- Carries the release hook from which a drone's water hose hangs.
- Datum: the underside of the battery bay's 3 mm floor, midway between two posts.
- The posts stand on the floor with M5 threads facing down, 92 mm left and right of the datum.
- Battery screws come through the floor at ±55 mm. Their heads are 9.5 mm across and stand 2.8 mm down.
- The hook's flange is 88 x 24 mm and 4 mm thick, with 5.5 mm holes at ±38 mm.
- Load: 736 N straight down in flight, with jerks up to three times that.
- A sheet-metal flange lies under the floor, 17 mm ahead of the datum.
- Water and mud from the hose.
- 60 pieces a year.

This is a short beam with two supports and two loads, so flat bar will do. I saw 206 mm off a 22.2 x 12.7 mm bar of 6061, then drill and tap it.

Each half of the load, 368 N, acts 54 mm from its post and bends the beam with 20 N m. At the hook's threads that is about 43 MPa. The weakest place is at ±55 mm, where 11 mm holes clear the battery's screw heads: 13.6 N m on 11.2 mm of remaining width gives 45 MPa. A threefold jerk makes 135 MPa, half of what the alloy yields at.

The clearing holes let the beam lie flat on the floor, straight under the posts. Its ends take 5.5 mm holes for the post screws. The hook's M5 threads run through the full thickness, so no nuts are trapped above.

The part in OpenSCAD (millimetres):

```openscad
// Hook beam. The origin is the middle of its underside, 12.7 mm below the brief's datum; z points up to the floor.

$fn = 96;

eps = 0.01;

CLEAR = 5.5;  // M5 clearance
BAY_POST = [22.225, 12.7];
BAY_POSTS = [for (s = [-1, 1]) [s * 92, 0]];
BATTERY_SCREWS = [for (s = [-1, 1]) [s * 55, 0]];
BEAM_L = 206;
BEAM_WELL = 11;
HOOK_SCREWS = [for (s = [-1, 1]) [s * 38, 0]];

w = BAY_POST[0];
t = BAY_POST[1];

module holes(points, d, depth) {
    for (p = points)
        translate([p[0], p[1], -eps])
            cylinder(d = d, h = depth + 2 * eps);
}

module beam() {
    difference() {
        translate([-BEAM_L / 2, -w / 2, 0])
            cube([BEAM_L, w, t]);
        holes(BAY_POSTS, CLEAR, t);
        holes(BATTERY_SCREWS, BEAM_WELL, t);  // for the battery's screws
        holes(HOOK_SCREWS, 5, t);
    }
}

beam();
```
